In a small walking toy, a motor at 10,000 rpm drives a nylon wheel of 20 teeth, module 0.4, through this worm, at 20 to 1. The wheel's axis crosses the motor's at 6.4 mm and lies 4.85 mm ahead of the motor's face; its teeth are 2.2 mm wide. The motor's shaft is 1.0 mm thick and stands out 8 mm, with a flat that leaves 0.8 mm over the last 6.4 mm. A stop in the shell stands 0.6 mm beyond the shaft's end. The thread is left-handed. The motor gives 0.1 mN m running and 0.24 mN m at stall, when the wheel pulls the worm off the shaft with 0.35 N. With the motor off, the wheel must not be able to turn the worm. The gears are greased and closed in. 100,000 are needed each year.

The ratio asks for a single start, and the centre distance leaves 2 x 6.4 - 8.0 = 4.8 mm for the pitch diameter. With a lead of 1.26 mm the thread climbs at under 5 degrees, so the wheel can't drive it backward.

Acetal runs well against nylon, and moulding makes the thread without any cutting. The mould splits along the axis, and a side core forms the bore.

The worm is 6.4 mm long, so it uses the whole flat of the shaft and has the wheel near its middle. The bore is flatted as well and 0.05 mm tight: the flat carries the torque, and the press fit resists the 0.35 N pull. The thread's root is 3.8 mm across, which leaves about 1.4 mm of wall round the bore to keep the grip.

CAD program (FreeCAD, mm):

```python
"""Worm. z runs along the motor's shaft, away from the motor; z = 0 is the worm's near end, 1.6 mm ahead of the motor's face."""

import math
import FreeCAD as App
import Part
from FreeCAD import Vector

module, pressure_angle, backlash = 0.4, 20, 0.05
worm_pitch_d = 4.8
worm_length = 6.4
worm_press = 0.05
worm_lead = math.pi * module
motor_shaft_d = 1
motor_shaft_flat = 0.8


def tan(degrees):
    return math.tan(math.radians(degrees))


def shaft_end(less):
    """The flatted end of the N20 motor's shaft, or the bore that takes it; the flat looks along +y."""
    r = (motor_shaft_d - less) / 2
    y = motor_shaft_flat - (motor_shaft_d + less) / 2
    x = math.sqrt(r**2 - y**2)
    arc = Part.Arc(Vector(-x, y, 0), Vector(0, -r, 0), Vector(x, y, 0)).toShape()
    flat = Part.LineSegment(Vector(x, y, 0), Vector(-x, y, 0)).toShape()
    return Part.Face(Part.Wire([arc, flat])).extrude(Vector(0, 0, worm_length))


def make_worm():  # left-handed; walking pulls it off the motor with 0.35 N at most, against its press fit and a stop in the shell
    tip, root = worm_pitch_d / 2 + module, worm_pitch_d / 2 - 1.25 * module

    def half_groove(r):
        return worm_lead / 4 + backlash / 2 + (r - worm_pitch_d / 2) * tan(pressure_angle)

    path = Part.makeHelix(worm_lead, worm_lead, worm_pitch_d / 2, 0, True)
    profile = Part.makePolygon([
        Vector(root, 0, -half_groove(root)),
        Vector(tip + 0.1, 0, -half_groove(tip + 0.1)),
        Vector(tip + 0.1, 0, half_groove(tip + 0.1)),
        Vector(root, 0, half_groove(root)),
        Vector(root, 0, -half_groove(root)),
    ])
    groove = Part.Wire(path).makePipeShell([profile], True, True)

    worm = Part.makeCylinder(tip, worm_length).rotated(Vector(0, 0, 0), Vector(0, 0, 1), 45)
    for k in range(-1, math.ceil(worm_length / worm_lead) + 1):
        worm = worm.cut(groove.translated(Vector(0, 0, k * worm_lead)))
    return worm.cut(shaft_end(worm_press))


result = make_worm()
Part.show(result)
```
